Design a fixed CF40 flange for a vacuum pump's inlet. Measure depths from its sealing face. The standard gives 69.9 mm diameter, 12.7 mm thickness and six 6.7 mm holes on a 58.7 mm circle. The gasket recess is 48.3 mm across. The knife edge is 41.9 mm across and 0.65 mm deep, with a 20° flank falling outward.

The copper gasket is 48.1 mm across and 2 mm thick, half of it in this flange. Six M6 bolts pull with 6.5 kN each. From behind comes a tube of 38.1 × 1.65 mm, to be welded without a crevice open to the vacuum.

Helium must be able to reach the gasket's rim for leak tests. Bakes go to 400 °C. 300 flanges a year.

The standard fixes the outside, so the work is in the bore. A socket of 38.4 mm takes the tube from behind and stops it 5 mm below the face. In front of it the bore is 35 mm, close to the tube's own 34.8 mm. The weld is made there, from inside, so the gap round the tube opens only to the air.

The flange is turned from 304L, which welds to the tube and takes the bake. The holes and the grooves follow on the mill. The recess wall has a 0.75 mm radius at its foot. That just clears the gasket's corner; 1 mm would touch it.

Two grooves, 1.5 mm wide and 1.2 mm deep, run from the recess to the rim midway between bolt holes and let helium in.

CAD program (CadQuery, mm):

```python
"""Inlet flange."""

from math import radians, tan
import cadquery as cq

CF_D, CF_T, CF_BORE, CF_EDGE = 69.9, 12.7, 35, 0.8
CF_HOLES, CF_HOLE, CF_CIRCLE, HOLE_EDGE = 6, 6.7, 58.7, 0.3
RECESS_D, RECESS_FLOOR = 48.3, 1.2
KNIFE_D, KNIFE_DEPTH, KNIFE_ANGLE, KNIFE_BACK = 41.9, 0.65, 20, 0.2
RECESS_R = 0.75  # at the foot of the fixed flange's recess wall, clear of the gasket
LEAK_W, LEAK_DEPTH = 1.5, 1.2
SOCKET_D = 38.4
SETBACK = 5  # flange face to tube end


def knife_edge(out_d):
    """The CF40 sealing face, from the bore out to that diameter."""
    fall = (out_d - KNIFE_D) / 2 * tan(radians(KNIFE_ANGLE))
    return [(CF_BORE / 2, -RECESS_FLOOR), (KNIFE_D / 2 - KNIFE_BACK, -RECESS_FLOOR),
            (KNIFE_D / 2, -KNIFE_DEPTH), (out_d / 2, -KNIFE_DEPTH - fall)]


def flange(*bore, foot_r):
    """A CF40 flange round a bore of that profile; the recess centres the gasket, the grooves let helium in."""
    opening = (
        cq.Workplane("XZ")
        .polyline([(0, 0), (RECESS_D / 2, 0), *bore, (0, -CF_T)])
        .close()
        .revolve(360, (0, 0, 0), (0, 1, 0))
    )
    disc = (
        cq.Workplane("XY")
        .circle(CF_D / 2)
        .extrude(-CF_T)
        .edges("%CIRCLE")
        .chamfer(CF_EDGE)
        .cut(opening)
    )
    disc = (
        disc.edges("%CIRCLE")
        .edges(cq.selectors.NearestToPointSelector((0, 0, bore[0][1])))
        .fillet(foot_r)
    )
    for face in (">Z", "<Z"):
        disc = (
            disc.faces(face)
            .workplane(origin=(0, 0, 0))
            .polarArray(CF_CIRCLE / 2, 180 / CF_HOLES, 360, CF_HOLES)
            .cskHole(CF_HOLE, CF_HOLE + 2 * HOLE_EDGE, 90)
        )
    return (
        disc.faces(">Z")
        .workplane(origin=(0, 0, 0))
        .rarray((CF_D + RECESS_D) / 2, 1, 2, 1)
        .rect((CF_D - RECESS_D) / 2 + LEAK_W, LEAK_W)
        .cutBlind(-LEAK_DEPTH)
    )


socket = (CF_BORE / 2, -SETBACK), (SOCKET_D / 2, -SETBACK), (SOCKET_D / 2, -CF_T)

result = flange(*reversed(knife_edge(RECESS_D)), *socket, foot_r=RECESS_R)
```
